A solid state relay in a control cabinet loses up to 40 W, and this part must hold it and carry its heat both to the air and into the flat metal mounting plate behind; 20,000 are needed a year. The plate is black anodised aluminium, at least 400 × 400 × 3 mm, upright with both faces in air, and thermal paste covers the whole joint. Taking the centre of the part's contact with the plate as datum, the plate has M3 holes at 23.9 mm above and below and 32 mm to each side, the last within 0.5 mm, with 7 mm washers, while the relay, 57.3 mm high by 44.5 mm wide, is held from the front by M4 screws on the vertical centreline, 23.8 mm above and below. The relay switches 230 V, so an earth lug with a toothed washer goes under the lower right M3 screw, seen from the front. The part may fill 80 mm across, 70 mm out and 70 mm up, weigh 200 g, and must take 150 N inwards and 60 N downwards at the relay's face, in air at 40 °C that rises past it.

Heat has to reach both air and plate, so the section is a box: a seat for the relay, a full flat base, and five upright channels between them. That section is constant, which suits a hollow extrusion in aluminium 6063-T6, cut 60 mm long to cover the relay; the volume pays for the die.

Four webs and two side walls, 3 mm thick, conduct from seat to base. Grooves 0.5 mm deep add surface to the webs, and black anodising helps the part radiate. Alone in still air at 40 °C it sheds only 22 W, so the full 40 W needs the pasted plate, or air blown past at 3 m/s. The walls run on 21 mm past the seat as fins, 47.6 mm apart, leaving the relay 1.55 mm each side.

The seat is 5 mm thick over the middle channel, giving the M4 threads 4.75 mm below their lead-in, and screw tips run out into the channel.

The flanges reach 72 mm across. Their open slots, 3.2 mm wide, accept the sideways error of the M3 holes, while the slot flanks carry the downward pull. At 32 mm from centre, a washer clears the R1 root by 0.7 mm. Anodising insulates, so a circle 8 mm across round the lower right screw is left bare on the flange's front for the earth lug. The part weighs 174 g.

The model, in FreeCAD:

```python
"""Heat sink.

The back lies on the mounting plate (the panel) at y = 0; -y points out to the relay and z up.
The origin is at the foot of the back, so the brief's datum is at (0, 0, HEIGHT / 2).
"""

import math

import FreeCAD as App
import Part
from FreeCAD import Vector

WIDTH = 72
DEPTH = 60
HEIGHT = 60
WALL = 3  # base, side walls, seat, and webs over their crests
ROOT_R = 1
FLANGE_CORNER_R = 2
FIN_CORNER_R = 2
SEAT_WIDTH = 47.6  # clear between the fins
SEAT_OUT = 39  # from the panel
RELAY_PITCH = 47.6
THREAD_D = 4
MOUTH_D = 4.5  # lead-in for the screw
LAND = 5  # seat and base at the middle channel; the seat's land carries the threads
WEB_PITCH = 10
GROOVE_R = 0.5
CREST_R = 0.6
GROOVE_PITCH = 1.95
GROOVES = 15
MIDDLE_GROOVES = 13
SLOT_WIDTH = 3.2
SLOT_SPAN = 60  # between the centres of the round ends
SLOT_PITCH = 47.8
CHANNEL_WIDTH = WEB_PITCH - WALL
CHANNEL_LENGTH = SEAT_OUT - 2 * WALL
OUTER_CHANNEL_WIDTH = (SEAT_WIDTH - 3 * WEB_PITCH - WALL) / 2
RELAY_HOLE_Z = [(HEIGHT + side * RELAY_PITCH) / 2 for side in (-1, 1)]

X = Vector(1, 0, 0)
Y = Vector(0, 1, 0)
Z = Vector(0, 0, 1)


def outline(stops):
    """A face whose border joins the stops with lines; a stop is one point or a run of three-point arcs."""
    edges = []
    for stop, following in zip(stops, stops[1:] + stops[:1]):
        for i in range(0, len(stop) - 2, 2):
            edges.append(Part.Arc(stop[i], stop[i + 1], stop[i + 2]).toShape())
        edges.append(Part.makeLine(stop[-1], following[0]))
    return Part.Face(Part.Wire(edges))


def root(corner, before, after):
    """The arc in a square corner, between the sides that leave it along before and after."""
    middle = corner + (before + after) * (ROOT_R * (1 - math.sqrt(0.5)))
    return [corner + before * ROOT_R, middle, corner + after * ROOT_R]


def channel(width, length, grooves, sides):
    """One air channel, serrated on its left side (-1), its right side (1) or both."""
    # Groove with its rounded lips, as (depth into the wall, distance along it)
    turn = math.acos(CREST_R / (GROOVE_R + CREST_R))
    lip = (GROOVE_R + CREST_R) * math.sin(turn)
    crest_depth = CREST_R * (1 - math.cos(turn / 2))
    crest_along = lip - CREST_R * math.sin(turn / 2)
    touch_depth, touch_along = GROOVE_R * math.cos(turn), GROOVE_R * math.sin(turn)
    groove = [
        (0, -lip),
        (crest_depth, -crest_along),
        (touch_depth, -touch_along),
        (GROOVE_R, 0),
        (touch_depth, touch_along),
        (crest_depth, crest_along),
        (0, lip),
    ]

    stops = []
    for side in (1, -1):
        across, along = X * side, Y * side
        if side in sides:
            for i in range(grooves):
                centre = across * (width / 2) + along * ((i - (grooves - 1) / 2) * GROOVE_PITCH)
                stops.append([centre + across * u + along * v for u, v in groove])
        end = along * (length / 2)
        stops.append(root(end + across * (width / 2), along * -1, across * -1))
        stops.append(root(end - across * (width / 2), across, along * -1))
    return outline(stops)


def profile(seat_stock=0, back_stock=0):
    """The extruded section, with stock for machining on the seat and the fins beside it, and on the back."""
    middle = channel(CHANNEL_WIDTH, SEAT_OUT - 2 * LAND, MIDDLE_GROOVES, (-1, 1))
    inner = channel(CHANNEL_WIDTH, CHANNEL_LENGTH, GROOVES, (-1, 1))
    outer = channel(OUTER_CHANNEL_WIDTH, CHANNEL_LENGTH, GROOVES, (-1,))

    fin_outside = SEAT_WIDTH / 2 + WALL
    fin_inside = SEAT_WIDTH / 2 - seat_stock
    left = [
        [Vector(-WIDTH / 2, back_stock, 0)],  # flat back, which passes heat to the panel
        [Vector(-WIDTH / 2, -WALL, 0)],
        root(Vector(-fin_outside, -WALL, 0), X * -1, Y * -1),
        [Vector(-fin_outside, -DEPTH, 0)],
        [Vector(-fin_inside, -DEPTH, 0)],
        root(Vector(-fin_inside, -SEAT_OUT - seat_stock, 0), Y * -1, X),
    ]
    right = [[Vector(-p.x, p.y, 0) for p in reversed(stop)] for stop in reversed(left)]

    voids = [middle]
    for angle in (0, 180):
        voids.append(inner.translated(X * WEB_PITCH).rotated(Vector(), Z, angle))
        voids.append(outer.translated(X * ((SEAT_WIDTH - OUTER_CHANNEL_WIDTH) / 2)).rotated(Vector(), Z, angle))
    voids = [void.translated(Y * (-SEAT_OUT / 2)) for void in voids]
    return outline(left + right).cut(voids).Faces[0]


section = profile()
sink = section.extrude(Vector(0, 0, HEIGHT))

# Rounded corners of the flanges and the fins
flange_edges = [
    e for e in sink.Edges
    if abs(abs(e.CenterOfMass.x) - WIDTH / 2) < 1e-4 and abs(e.Length - WALL) < 1e-4
]
sink = sink.makeFillet(FLANGE_CORNER_R, flange_edges)
fin_edges = [
    e for e in sink.Edges
    if abs(e.CenterOfMass.y + DEPTH) < 1e-4 and abs(e.Length - WALL) < 1e-4
]
sink = sink.makeFillet(FIN_CORNER_R, fin_edges)

# Four panel slots
slots = []
for side in (-1, 1):
    for z in ((HEIGHT - SLOT_PITCH) / 2, (HEIGHT + SLOT_PITCH) / 2):
        low, high = z - SLOT_WIDTH / 2, z + SLOT_WIDTH / 2
        centre_x = side * SLOT_SPAN / 2
        open_x = side * (WIDTH - SLOT_SPAN / 2)
        slot = outline([
            [
                Vector(centre_x, 0, low),
                Vector(centre_x - side * SLOT_WIDTH / 2, 0, z),
                Vector(centre_x, 0, high),
            ],
            [Vector(open_x, 0, high)],
            [Vector(open_x, 0, low)],
        ])
        slots.append(slot.extrude(Vector(0, -WALL, 0)))
sink = sink.cut(slots)

# Relay threads, through into the middle channel
for z in RELAY_HOLE_Z:
    mouth = Vector(0, -SEAT_OUT, z)
    hole = Part.makeCylinder(THREAD_D / 2, LAND, mouth, Y)
    countersink = Part.makeCone(MOUTH_D / 2, 0, MOUTH_D / 2, mouth, Y)
    sink = sink.cut(hole.fuse(countersink))

result = sink
Part.show(result)
```
